Design one part that carries a robot's power electronics and backs up its rear control panel. The plastic shell there is only 3 mm thick, and people will hit the stop button with 150 N.

Origin: robot centre, at the tray's underside; rear toward +y.
- Frame ledges: M4 at (±116, 118) and (±116, 154).
- On top: motor driver, M4 at (±69, 120) and (±69, 193); contactor, M4 at (-193, 156) and (-137, 156); power board, M3 at x = 92 and 200, y = 114 and 198; cable clamps, M4 at (±51, 78).
- Below: fuse block, M4 at (-114, 232) and (-100, 232). Battery leads rise at (-107, 204) in a 28 mm bush.
- Lift rods with 28 mm ends reach this level at (±78, 78).
- Frame walls, x = ±101 to ±104, rise past this level as far back as y = 102.
- Shell inside: x = ±248 and y = 248, leaning in 1° with height; corner radius 103; ceiling at 82. The shell is lowered over the fitted tray, and its hatch blocks, x = ±124 to ±140, reach in to y = 232.
- Panel devices, 22 mm, at height 58, x = -95, 5, 55 and 100. Dock block: M4 at x = ±58, height 26, with a 16 mm lead bush between.

300 a year.

Tray and panel backing become one sheet: 3 mm 5052 aluminium, laser cut, with its rear edge bent up. This alloy bends well; I give it a 4 mm inside radius. It is anodised.

The flange is 244 mm wide and 76 high, and leans in 1 degree to lie flat against the shell. The devices clamp through both. A 150 N blow at height 58 puts about 8,500 N mm into the bend. The stop button, at x = -95, is only 27 mm from the flange's end, so I count just the width within 45° of it, 27 + 57 = 84 mm. There the section modulus is 84 x 3² / 6 = 126 mm³: about 67 MPa, roughly a third of what 5052-H32 yields at (190 MPa). The device holes are 23 mm, so shell and flange needn't match exactly.

The tray starts at y = 106, behind the lift rods' ends and the frame walls. Only a tongue 124 mm wide runs forward between them, to y = 68, for the cable clamps. It passes the rods' ends by 2 mm.

The units on top and the dock block screw into clinch nuts, and the board stands on pressed-in standoffs, because their backs can't be reached in the robot. The fuse block has its own threads and gets plain holes.

The model, in CadQuery:

```python
"""Rear tray."""

import math
import cadquery as cq

BASE = 500
WALL, DRAFT = 3, 1  # draft on the upright walls
SEAM = 214
PANEL_HOLE, PANEL_Z, STOP_X, SWITCH_X, SOCKET_X, RELEASE_X = 22, 190, 95, -55, -100, -5  # on the rear wall, seen from behind
CONTACT_Z = 158
CONTACT_SCREW_PITCH = 116
LEAD_HOLE, TRAY_HOLE = 16, 28  # for the cable bushes
FRAME_X = 104
TRAY_Z = 132
TRAY_T = 3
REAR_TRAY = (420, 106, 207)
TRAY_SHOULDER, FLANGE_W, FLANGE_TOP, FLANGE_R = (150, 228), 244, 208, 4  # the rear tray's flange backs the stop button, switches, socket and contacts
BOARD_EDGE = 4
POWER_BOARD, POWER_AT = (116, 92), (146, 156)
WHEEL_DRIVER, WHEEL_DRIVER_AT = (126, 97, 31), (0, 156.5)
CONTACTOR, CONTACTOR_AT = (44, 40, 46), (-165, 156)
FUSE_AT = (-107, 234)
EAR = 12
CLAMP_AT = (38, 78)
CLAMP_EAR = 13
TONGUE = (124, 68)
CLEAR = {3: 3.4, 4: 4.5, 5: 5.5, 6: 6.6, 8: 9}
CLINCH = {3: (4.2, 6.3, 1.5), 4: (5.4, 7.9, 2), 5: (6.4, 8.7, 2), 6: (8.7, 11, 4)}  # hole, body, height
SLOPE = math.tan(math.radians(DRAFT))
SIDES = (1, -1)  # left, right


def square(a, b):
    return [(sx * a, sy * b) for sy in (-1, 1) for sx in SIDES]


def moved(points, x, y):
    return [(x + u, y + v) for u, v in points]


def ear_holes(size, count=2):
    """Fixing holes in the ears of a bought case."""
    return square(size[0] / 2 + EAR / 2, size[1] / 2 - EAR) if count == 4 else [(s * (size[0] / 2 + EAR / 2), 0) for s in SIDES]


def board_holes(size):
    return square(size[0] / 2 - BOARD_EDGE, size[1] / 2 - BOARD_EDGE)


def half_width(z):
    """The skin's half width at height z."""
    return BASE / 2 + (SEAM - z) * SLOPE


def on_rear_wall(z):
    """A workplane on the outside of the rear wall, in the tray's frame, with its normal pointing out and y up."""
    a = math.radians(DRAFT)
    return cq.Workplane(cq.Plane((0, half_width(z), z - TRAY_Z), (-1, 0, 0), (0, math.cos(a), math.sin(a))))


LEDGE_X = FRAME_X + 12
TRAY_YS = (118, 154)
REAR_TRAY_SCREWS = [(s * LEDGE_X, y) for s in SIDES for y in TRAY_YS]
CONTACT_SCREWS = [(s * CONTACT_SCREW_PITCH / 2, 0) for s in SIDES]
FUSE_HOLES = [(s * 7, -2) for s in SIDES]
FUSE_SCREWS = moved(FUSE_HOLES, *FUSE_AT)
REAR_UNIT_SCREWS = moved(ear_holes(WHEEL_DRIVER, 4), *WHEEL_DRIVER_AT) + moved(ear_holes(CONTACTOR), *CONTACTOR_AT)
REAR_UNIT_SCREWS += [(s * (CLAMP_AT[0] + CLAMP_EAR), CLAMP_AT[1]) for s in SIDES]
POWER_POSTS = moved(board_holes(POWER_BOARD), *POWER_AT)
CELL_WAY = (FUSE_AT[0], 204)
PANEL = [(x, 0) for x in (STOP_X, SWITCH_X, SOCKET_X, RELEASE_X)]


def round_edge(body, point, r):
    """Fillets the edge whose middle is at the point."""
    return body.edges(cq.selectors.NearestToPointSelector(point)).fillet(r)


def make_plate():
    x, near, far = REAR_TRAY[0] / 2, *REAR_TRAY[1:]
    t, half, shoulder = TRAY_T, FLANGE_W / 2, TRAY_SHOULDER[1]
    left = [(TONGUE[0] / 2, TONGUE[1], 5), (TONGUE[0] / 2, near, 5), (x, near, 5), (x, far, 10), (*TRAY_SHOULDER, 10), (half, shoulder, 3)]
    outline = [c[:2] for c in left] + [(half, shoulder + 2 * t)]
    outline += [(-u, v) for u, v in outline[::-1]]
    plate = cq.Workplane("XY").polyline(outline).close().extrude(t)
    for u, v, r in left:
        for s in SIDES:
            plate = round_edge(plate, (s * u, v, t / 2), r)
    return plate


def make_flange():
    """Sheet that runs on from the plate and bends up along the rear wall."""
    t, shoulder, top = TRAY_T, TRAY_SHOULDER[1], FLANGE_TOP - TRAY_Z
    a = math.radians(DRAFT)
    dy, dz = t / 2 * math.cos(a), t / 2 * math.sin(a)

    def middle(z):
        return half_width(TRAY_Z + z) - WALL - t / 2

    inner = middle(t) - t / 2 / math.cos(a)
    outer = middle(0) + t / 2 / math.cos(a)
    flange = (
        cq.Workplane("YZ")
        .polyline([
            (shoulder, 0),
            (outer, 0),
            (middle(top) + dy, top + dz),
            (middle(top) - dy, top - dz),
            (inner, t),
            (shoulder, t),
        ])
        .close()
        .extrude(FLANGE_W / 2, both=True)
    )
    flange = round_edge(flange, (0, inner, t), FLANGE_R)
    flange = round_edge(flange, (0, outer, 0), FLANGE_R + t)
    return flange.faces(">Z").edges("<X or >X").fillet(5)


def make_rear_tray():
    """Its flange lies against the inside of the shell."""
    t = TRAY_T
    tray = make_plate().union(make_flange())
    for d, points in (
        (TRAY_HOLE, [CELL_WAY]),
        (CLEAR[4], REAR_TRAY_SCREWS + FUSE_SCREWS),
        (CLINCH[4][0], REAR_UNIT_SCREWS),
        (CLINCH[3][0], POWER_POSTS),
    ):
        tray = tray.cut(cq.Workplane("XY").pushPoints(points).circle(d / 2).extrude(t))
    for z, d, points in (
        (PANEL_Z, PANEL_HOLE + 1, PANEL),
        (CONTACT_Z, LEAD_HOLE, [(0, 0)]),
        (CONTACT_Z, CLINCH[4][0], CONTACT_SCREWS),
    ):
        tray = tray.cut(on_rear_wall(z).pushPoints(points).circle(d / 2).extrude(-WALL - 2 * t))
    return tray


result = make_rear_tray()
```
